A folded table top is held upright by a latch, and this is its housing. It sits on a flat rail, 50 mm wide. The rail is a closed tube with a 1.2 mm wall and a panel on its back, so only its front can be reached. Datum: the middle of the seat on the rail; "out" is away from the rail.

- The catch is a horizontal 6 mm rod. It comes in from the front and rests 21.4 mm out and 11 mm below the datum, against the housing. It may stand 2 mm high or low.
- A 3 mm hook lever and its spring sit side by side on one pin, 9 mm out and 12 mm below the datum. Together they take 14 mm of width.
- The bar that carries the rod starts 36 mm below the datum.

A pull on the top loads the latch with 200 N. It works outdoors. 20,000 a year.

The pin needs a wall on each side and the rail can only be reached from the front, so I fold a hat section from 1.5 mm DC01 sheet. Its cheeks are 14.5 mm apart, 0.5 mm more than the lever and spring need. Its two feet fill the rail's 50 mm width and have six 4.4 mm holes for blind rivets.

The body is 36 mm deep and 60 mm long, so its lower end stays 6 mm above the bar.

The mouth cuts through both cheeks. It is 10 mm high for the 6 mm rod, which allows the 2 mm up or down, and it flares toward the front to guide the rod in. Its closed end, 18.3 mm out, is where the rod comes to rest.

The pin's holes differ, 7.3 mm in one cheek and 4.8 mm in the other, so a shouldered rivet can enter from one side and be set on the other. The flat is blanked with its mouth and holes, then formed and powder coated.

The model, in FreeCAD:

```python
"""Latch body."""

import math

import FreeCAD as App
import Part
from FreeCAD import Vector

MIDDLE_W = 50
PLAY = 0.3
RIVET_TAIL_D = 4.5
FIXING_HOLE = 4.4
FIXING_X = 19
FIXING_PITCH = 23
FIXINGS = [(s * FIXING_X, k * FIXING_PITCH) for s in (-1, 1) for k in (-1, 0, 1)]
LATCH_L = 60
LATCH_DEPTH = 36
LATCH_T = 1.5
LATCH_R = 3
LATCH_GAP = 14.5
LEVER_PIN = (-9, -12)
LEVER_PIN_D = 7
ROOF, JAW, THROAT = -6, -16, -18.3  # the mouth takes a keeper that stands 2 high or low
MOUTH = [(-LATCH_DEPTH, 1, 0), (-31, 1, 3), (-25, ROOF, 3), (THROAT, ROOF, 3), (THROAT, JAW, 3), (-25, JAW, 3),
         (-32.5, -23, 2), (-32.5, -LATCH_L / 2, 0), (-LATCH_DEPTH, -LATCH_L / 2, 0)]  # the jaw is open in front


def rounded(corners):
    points = [Vector(x, y, 0) for x, y, radius in corners]
    edges = []
    last = points[0]  # the first corner is sharp
    for i in range(1, len(corners)):
        corner, radius = points[i], corners[i][2]
        if not radius:
            edges.append(Part.LineSegment(last, corner).toShape())
            last = corner
            continue
        back = (points[i - 1] - corner).normalize()
        ahead = (points[(i + 1) % len(points)] - corner).normalize()
        half = back.getAngle(ahead) / 2
        reach = radius / math.tan(half)
        start, stop = corner + back * reach, corner + ahead * reach
        middle = corner + (back + ahead).normalize() * (radius / math.sin(half) - radius)
        edges.append(Part.LineSegment(last, start).toShape())
        edges.append(Part.Arc(start, middle, stop).toShape())
        last = stop
    edges.append(Part.LineSegment(last, points[0]).toShape())
    return Part.Face(Part.Wire(edges))


# A strip seen on edge, bent to an inside radius of one thickness.
end, inner, outer = MIDDLE_W / 2, LATCH_GAP / 2, LATCH_GAP / 2 + LATCH_T
STRIP = [
    (-end, 0, 0),
    (-inner, 0, 2 * LATCH_T),
    (-inner, LATCH_T - LATCH_DEPTH, LATCH_T),
    (inner, LATCH_T - LATCH_DEPTH, LATCH_T),
    (inner, 0, 2 * LATCH_T),
    (end, 0, 0),
    (end, -LATCH_T, 0),
    (outer, -LATCH_T, LATCH_T),
    (outer, -LATCH_DEPTH, 2 * LATCH_T),
    (-outer, -LATCH_DEPTH, 2 * LATCH_T),
    (-outer, -LATCH_T, LATCH_T),
    (-end, -LATCH_T, 0),
]

strip = rounded(STRIP)
strip.translate(Vector(0, 0, -LATCH_L / 2))
body = strip.extrude(Vector(0, 0, LATCH_L))
corner_edges = [
    edge
    for edge in body.Edges
    if abs(abs(edge.CenterOfMass.x) - end) < 1e-4 and abs(abs(edge.CenterOfMass.z) - LATCH_L / 2) < 1e-4
]
body = body.makeFillet(LATCH_R, corner_edges)

# The mouth is drawn in y and z.
side = rounded(MOUTH)
side.Placement = App.Placement(Vector(-LATCH_GAP, 0, 0), App.Rotation(Vector(1, 1, 1), 120))
mouth = side.extrude(Vector(2 * LATCH_GAP, 0, 0))
rivet_hole = Part.makeCylinder(
    (RIVET_TAIL_D + PLAY) / 2, 2 * LATCH_GAP, Vector(-LATCH_GAP, *LEVER_PIN), Vector(1, 0, 0)
)
pin_hole = Part.makeCylinder((LEVER_PIN_D + PLAY) / 2, LATCH_GAP, Vector(0, *LEVER_PIN), Vector(1, 0, 0))
fixing_holes = [
    Part.makeCylinder(FIXING_HOLE / 2, LATCH_T, Vector(x, 0, z), Vector(0, -1, 0)) for x, z in FIXINGS
]

result = body.cut(mouth).cut(rivet_hole).cut(pin_hole).cut(fixing_holes)
Part.show(result)
```
